A hollow robot joint needs a lining between its cable and its motor shaft, which also carries the output's rotation to the sensor at the rear. Depths count from the joint's output face. The tube is glued into a 7.54 mm bore in the output flange, 9.4 mm deep. It passes a shaft with an 8.5 mm bore that turns at up to 3,000 rpm. A plastic bush in the shaft, at 51.8 to 55.8 mm, has a bore of 8.04 mm before it is pressed in, and centres the tube. Behind it, at 56.1 mm, sits a magnet ring 1.6 mm thick with a 7.54 mm bore, glued to the tube, and at 59 mm a circuit board. A 3 mm cable with crimped contacts is threaded through. Six joints in each robot use it: 600 a year.

Drawn 6061 tube of 8 x 1 mm already has the right outside for most of the length: it clears the shaft by 0.25 mm all round and leaves a 6 mm bore for the cable and its contacts. So I turn only the ends.

Both are cut down to 7.47 mm, and the steps do the locating. The front one stops against the flange at 9.4 mm, and the rear one sets the magnet ring at 56.1. The tube ends at 58.5 mm, half a millimetre short of the board.

Where the bush runs, I take off 0.06 mm, to 7.94. Pressing closes the bush a little and anodising thickens the tube, and about 0.04 mm of play is left. The shaft spins on this journal at up to 3,000 rpm, so the tube is hard-anodised against wear. It is tumbled first, so that no burr cuts the cable.

The 7.47 mm of the ends allows for the anodising too. It adds about 0.03 mm, which brings them to 7.5 mm and leaves 0.04 mm for the glue in the 7.54 mm bores. Ends turned to 7.5 mm would leave only 0.01 mm, and a slightly thicker coat would jam.

CAD program (CadQuery, mm):

```python
"""Wrist wire tube."""

import cadquery as cq

case, flange = 22, 3
winding, wall = 17, 3.5
tube_d, tube_wall = 8, 1
brake = 8

seat = case + flange
wall_from = seat + winding + 1
back = wall_from + wall
brake_end = back + brake
board = brake_end + 4.5
cup_floor = 0.45 * case - 0.5
shaft_end = brake_end + 1.3
ring_from = shaft_end + 0.3

TUBE_STEP, TUBE_BUSH = 0.5, 4  # the wire tube's ends are turned down by this and the coat; length of the bush that centres it in the rotor shaft
TUBE_COAT = 0.03  # hard-anodising adds this to the diameter of the glued ends
TUBE_RELIEF = 0.06  # off the tube's journal: 0.04 of play is left after the bush has been pressed in and the tube hard-anodised


def tube_profile():
    """One shoulder stops on the output flange, the other carries the output's encoder ring; before it lies the bush's journal."""
    spigot, journal, journal_from, end = tube_d - TUBE_STEP - TUBE_COAT, tube_d - TUBE_RELIEF, shaft_end - TUBE_BUSH - 1, board - 0.5
    return [(spigot - 0.4, 0), (spigot, 0.3), (spigot, cup_floor), (tube_d, cup_floor), (tube_d, journal_from - 1), (journal, journal_from),
            (journal, ring_from), (spigot, ring_from), (spigot, end - 0.3), (spigot - 0.4, end)]


def wire_tube():
    outside, bore = tube_profile(), tube_d - 2 * tube_wall
    profile = [*outside, (bore, outside[-1][1]), (bore, 0)]
    return (
        cq.Workplane("XZ")
        .polyline([(d / 2, -depth) for d, depth in profile])
        .close()
        .revolve(360, (0, 0), (0, 1))
    )


result = wire_tube()
```
